A bundle of cables, 37 mm across, enters a robot's base at right angles to a flat steel panel and then turns up into the rotating arm. It gets twisted by ±170° beyond this point, and the twist must not reach the plugs. The part wanted holds the bundle still.

Take the bundle's axis as datum. One cable tie, 4.8 mm wide, goes round bundle and bracket, starting 100 mm from the panel. The panel offers two M4 threads, 41 mm to one side of the axis and 11 mm apart across it. Allow for a side pull of 20 N at the tie. The place is dry and closed, and the other sides of the bundle must stay free for leads. Yearly need: 400.

The bundle needs a firm edge alongside it and a foot on the panel, which is an L. One laser-cut strip of DC01, 3 mm thick and 24 wide, with a single bend does both. It is zinc-plated.

The upright's face lies 18.5 mm from the axis, the bundle's own radius, so the tie pulls the cables straight against it without bending them. It stands 112 mm high, which leaves about 7 mm beyond the tie so that the tie can't slip off easily.

The foot runs outward, away from the bundle, to 50 mm from the axis. The two 4.5 mm holes at 41 mm then have their centres 19.5 mm from the upright, with room for a key.

A pull of 20 N, 102 mm above the panel, gives 20 × 102 / 22.5 mm³ = 91 MPa across the screw holes, and the tip moves by about 1 mm. Thinner sheet would let the bundle sway more.

The part in OpenSCAD (millimetres):

```openscad
// Cable bracket.

$fn = 96;
eps = 0.01;

CLEAR = 4.5;
BUNDLE = 18.5;
ANCHOR_THICK = 3;
ANCHOR_HALF = 12;
BASE_TIE = 100;
ANCHOR_TOP = BASE_TIE + 12;
ANCHOR_END = 50;
SCREW_X = 41;
SCREW_PITCH = 11;

function arc(center, r, start, end, steps = $fn / 4) =
    [for (k = [0 : steps])
        let (angle = start + (end - start) * k / steps)
        center + r * [cos(angle), sin(angle)]];

module section() {
    bend = [BUNDLE + 2 * ANCHOR_THICK, 2 * ANCHOR_THICK];
    polygon(concat(
        [[BUNDLE, ANCHOR_TOP]],
        arc(bend, 2 * ANCHOR_THICK, 180, 270),
        [[ANCHOR_END, 0], [ANCHOR_END, ANCHOR_THICK]],
        arc(bend, ANCHOR_THICK, 270, 180),
        [[BUNDLE + ANCHOR_THICK, ANCHOR_TOP]]
    ));
}

module folded() {
    rotate([90, 0, 0])
        linear_extrude(height = 2 * ANCHOR_HALF, center = true)
            section();
}

module cable_bracket() {
    difference() {
        folded();
        for (side = [-1, 1])
            translate([SCREW_X, side * SCREW_PITCH / 2, -eps])
                cylinder(d = CLEAR, h = ANCHOR_THICK + 2 * eps);
    }
}

cable_bracket();
```
